Inside a camera ball on a drone, two cameras tilt together. Design the bracket that carries them. Datum: the ball's centre, x along the tilt axis, y backward, z up, in mm.

- The tilt motor's face is at x = 39.5 and an idler's at x = -39.5. Both have M3 threads at ±8, ±8 round the axis. Leads come through the motor's 10 mm hollow shaft.
- The camera bodies, 40 and 38 square, are centred at z = 25 and -22. Their rear faces are at y = 38, with M3 threads at (x, z) = (-14, 15), (14, 35), (-14, -32) and (14, -12).
- The ball's rear shell is fixed behind you by screws at (±29, ±9).
- On the idler's side two fixed 3 mm pins lie 20 from the axis, 21° above and below straight ahead. They reach inward to x = -37.5. Pass freely through ±90° of tilt, then stop on them before 100°.

Stay within 68 of the centre. The bracket carries 0.4 kg. 300 a year.

Two faces on the tilt axis and one behind the cameras make a U. I cut it from 2 mm 5052-H32, which bends well, and fold it twice with a 2 mm inside radius. At 300 a year that needs no tool of its own.

The cheeks are 79 mm apart over their outsides, to meet motor and idler. The web's front face is at y = 38, where the cameras seat. The loads are small: 0.4 kg at 3 g is 12 N.

The cheeks are 32 mm wide with round front ends of 16 mm radius. These pass the stop pins with 2.5 mm to spare. The straight edges further back meet the pins at 98°, so the cheek is its own end stop.

Behind the cameras the web grows to 44 x 88 mm to reach all four of their screws. Its corners are 65 mm from the centre. A 10 mm hole in the motor's cheek continues the hollow shaft for the leads, and the other cheek has the same hole.

The model, in CadQuery:

```python
"""Camera cradle."""

import cadquery as cq

CLEAR = {2: 2.4, 3: 3.4, 4: 4.5}
WINDOW_ZS = (25, -22)
GM_H = 16
GM_BORE = 10
ROTOR_HOLES = [(a, b) for a in (-8, 8) for b in (-8, 8)]
YOKE_X = 55.5
CHEEK_X, WEB_Y, CRADLE_T, CRADLE_W, CRADLE_R = YOKE_X - GM_H, 40, 2, 32, 2
CAMERA_SCREWS = [(x, z + dz) for z in WINDOW_ZS for x, dz in ((-14, -10), (14, 10))]
SHELL_POSTS = [(x, z) for x in (-29, 29) for z in (-9, 9)]


def u_section(half, y, height, width, t, r):
    """A bent channel, open towards -y, with its outside at y and x = +-half."""
    outside = (
        cq.Workplane("XY")
        .box(2 * half, height, width)
        .translate((0, y - height / 2, 0))
        .edges("|Z and >Y")
        .fillet(r + t)
    )
    inside = (
        cq.Workplane("XY")
        .box(2 * (half - t), height, width + 2)
        .translate((0, y - t - height / 2, 0))
        .edges("|Z and >Y")
        .fillet(r)
    )
    return outside.cut(inside)


WEB_Z, WEB_W = (-42, 46), 44

cheek_outline = (
    cq.Workplane("YZ")
    .moveTo(0, -CRADLE_W / 2)
    .lineTo(WEB_Y + 1, -CRADLE_W / 2)
    .lineTo(WEB_Y + 1, CRADLE_W / 2)
    .lineTo(0, CRADLE_W / 2)
    .threePointArc((-CRADLE_W / 2, 0), (0, -CRADLE_W / 2))
    .close()
    .extrude(CHEEK_X + 1, both=True)
)
web = (
    cq.Workplane("XY")
    .box(WEB_W, CRADLE_T, WEB_Z[1] - WEB_Z[0])
    .translate((0, WEB_Y - CRADLE_T / 2, sum(WEB_Z) / 2))
)
rotor_holes = (
    cq.Workplane("YZ")
    .pushPoints(ROTOR_HOLES)
    .circle(CLEAR[3] / 2)
    .extrude(CHEEK_X + 1, both=True)
)
bore = cq.Workplane("YZ").circle(GM_BORE / 2).extrude(CHEEK_X + 1, both=True)
web_holes = (
    cq.Workplane("XZ", origin=(0, WEB_Y, 0))
    .pushPoints([*CAMERA_SCREWS, *SHELL_POSTS])
    .circle(CLEAR[3] / 2)
    .extrude(CRADLE_T)
)

result = (
    u_section(CHEEK_X, WEB_Y, WEB_Y + CRADLE_W / 2, CRADLE_W, CRADLE_T, CRADLE_R)
    .intersect(cheek_outline)
    .union(web)
    .cut(rotor_holes)
    .cut(bore)
    .cut(web_holes)
)
```
